Pitch stability of a survey drone comes from a small tailplane; this is the fixed left half, ahead of the elevator. Datum, in mm: x left of the centreline, y aft of the wing's leading edge, z above ground.

- Meets the tail cone at x 46 with a symmetric section, y 605 to 758 and 20.9 thick, at z 128.
- Tip within x 330; at least 0.028 m² with the elevator.
- A glued ⌀6 tube runs along x at (y 686, z 128) to x 260.
- Elevator hinge at (y 712, z 128), from x 47 to 276, ±20°. ⌀3 pins at x 75 and 248.
- Servo: case 29 × 13 × 26 from x 74 to 100, output axis at (y 664, z 125), arm at x 105. Its lead enters the root at (658, 125).
- Air load 7 N per half.
- Outdoors, −10 to 55 °C.
- 200 a year.

Air load on this half is small and the tube takes its bending, so moulded EPO foam is enough. The mould parts on the chord.

The outline tapers from 153 to 110 mm of chord at x 278, where it is 15.3 thick, and closes in a rounded tip at x 297. With the elevator that makes about 0.032 m².

Tube channel, servo seat and lead groove all open on the underside, so the mould can draw them and the parts can be laid in and glued. About 5 mm of foam stay above the servo.

The elevator's recess has its front face 1.6 ahead of the hinge line, leaning forward by 8° both ways for the swing. It runs out through the root, while the outer 20 mm of the tip stay whole and shield the elevator's end. The two hinge holes are drilled in a jig.

The part in CadQuery (millimetres):

```python
"""Left tailplane."""

import math
import cadquery as cq

PLAY = 0.2  # round what is glued into foam, and between printed pieces
EDGE = 3  # thickness of trailing edges
LEAD_GROOVE = 5
TAIL_Z, TAIL_ROOT_X, TAIL_TE = 128, 46, 758
TAIL_ROWS = [(TAIL_ROOT_X, 605, TAIL_Z, TAIL_TE, TAIL_Z, 20), (278, 648, TAIL_Z, TAIL_TE, TAIL_Z, 14.4)]
TAIL_TIP_ROWS = [TAIL_ROWS[-1], (285, 650, TAIL_Z, TAIL_TE, TAIL_Z, 13.5), (291, 655, TAIL_Z, TAIL_TE, TAIL_Z, 12),
                 (295, 662, TAIL_Z, TAIL_TE - 1, TAIL_Z, 9), (297, 671, TAIL_Z, TAIL_TE - 2, TAIL_Z, 7)]
TAIL_SPAR, TAIL_SPAR_Y, TAIL_SPAR_HALF = 6, 686, 260
TAIL_LEAD_Y = 658
ELEVATOR_Y, ELEVATOR_TO, ELEVATOR_HORN = 712, 276, 105
HINGE_GAP = 1.6
END_GAP = 1.2
SPAR_BEVEL = 8
HINGE_D, HINGE_LONG = 3, 15
SERVO_AHEAD = 48
SERVO_SUNK = 3
SERVO_LONG, SERVO_THICK, SERVO_NOSE, SERVO_DEEP, SERVO_TOP = 29, 13, 6.5, 26, 5


def aerofoil(front, front_z, back, back_z, depth, edge=EDGE):
    """The points of a NACA four-digit section with a blunt trailing edge."""
    chord = back - front

    def point(turn):
        u = (1 - math.cos(turn)) / 2
        half = 5 * depth * (0.2969 * math.sqrt(u) - 0.126 * u - 0.3516 * u ** 2 + 0.2843 * u ** 3 - 0.1036 * u ** 4) + edge / 2 * u
        return front + chord * u, front_z + (back_z - front_z) * u + math.copysign(half, turn)

    turns = [math.pi * (1 - k / 12) for k in range(25)]
    turns = [t * (1 - 0.3 * (t / math.pi) ** 2 * (1 - abs(t) / math.pi) ** 0.5) for t in turns]
    return [point(t) for t in turns]


def wing_section(row):
    return (
        cq.Workplane("YZ", origin=(row[0], 0, 0))
        .spline(aerofoil(*row[1:]), parameters=list(range(25)))
        .close()
        .val()
    )


def tailplane_skin():
    panel = cq.Solid.makeLoft([wing_section(row) for row in TAIL_ROWS], True)
    tip = cq.Solid.makeLoft([wing_section(row) for row in TAIL_TIP_ROWS])
    return cq.Workplane(obj=panel).union(cq.Workplane(obj=tip))


def block(x0, x1, y0, y1, z0, z1):
    return cq.Workplane("XY").box(x1 - x0, y1 - y0, z1 - z0, centered=False).translate((x0, y0, z0))


def span_channel(x0, x1, y, z, diameter):
    """A groove with a round roof along the span; it opens downward."""
    r = (diameter + PLAY) / 2
    return (
        cq.Workplane("YZ", origin=(x0, y, z))
        .moveTo(-r, -30)
        .lineTo(-r, 0)
        .threePointArc((0, r), (r, 0))
        .lineTo(r, -30)
        .close()
        .extrude(x1 - x0)
    )


def hinge_cut():
    """The room that the elevator takes out of the tailplane."""
    lean = HINGE_GAP + 30 * math.tan(math.radians(SPAR_BEVEL))
    first, last = TAIL_ROOT_X - 1, ELEVATOR_TO + END_GAP
    return (
        cq.Workplane("YZ", origin=(first, ELEVATOR_Y, TAIL_Z))
        .polyline([(-HINGE_GAP, 0), (-lean, -30), (100, -30), (100, 30), (-lean, 30)])
        .close()
        .extrude(last - first)
    )


def hinge_holes():
    """Drilled for the hinge points."""
    places = [(TAIL_ROOT_X + END_GAP + 28, 0), (ELEVATOR_TO - 28, 0)]
    return (
        cq.Workplane("XZ", origin=(0, ELEVATOR_Y - HINGE_GAP + 1, TAIL_Z))
        .pushPoints(places)
        .circle(HINGE_D / 2)
        .extrude(HINGE_LONG + 2 - HINGE_GAP)
    )


def servo_pocket():
    """Seats for a servo's case and ears, and a well for its arm."""
    back, roof = -SERVO_AHEAD + SERVO_NOSE, SERVO_THICK / 2 - SERVO_SUNK
    return (
        block(-SERVO_TOP - SERVO_DEEP - 10, -SERVO_TOP, back - SERVO_LONG - PLAY, back + PLAY, -30, roof)
        .union(block(-SERVO_TOP - 7.5, -SERVO_TOP - 4.5, back - SERVO_LONG - 5.5, back + 5.5, -30, roof))
        .union(block(-SERVO_TOP - 1, 7, -SERVO_AHEAD - 11, -SERVO_AHEAD + 11, -30, roof))
        .translate((ELEVATOR_HORN, ELEVATOR_Y, TAIL_Z))
    )


def lead_groove(x0, x1, y, z, width=LEAD_GROOVE):
    """A groove in the underside for leads that run between these places."""
    return block(x0 - 1, x1 + 1, y - width / 2, y + width / 2, z - 30, z + 2)


def make_left_tailplane():
    return (
        tailplane_skin()
        .cut(hinge_cut())
        .cut(servo_pocket())
        .cut(span_channel(TAIL_ROOT_X - 4, TAIL_SPAR_HALF + 1, TAIL_SPAR_Y, TAIL_Z, TAIL_SPAR))
        .cut(lead_groove(TAIL_ROOT_X - 2, ELEVATOR_HORN - 36, TAIL_LEAD_Y, TAIL_Z - SERVO_SUNK))
        .cut(hinge_holes())
    )


result = make_left_tailplane()
```
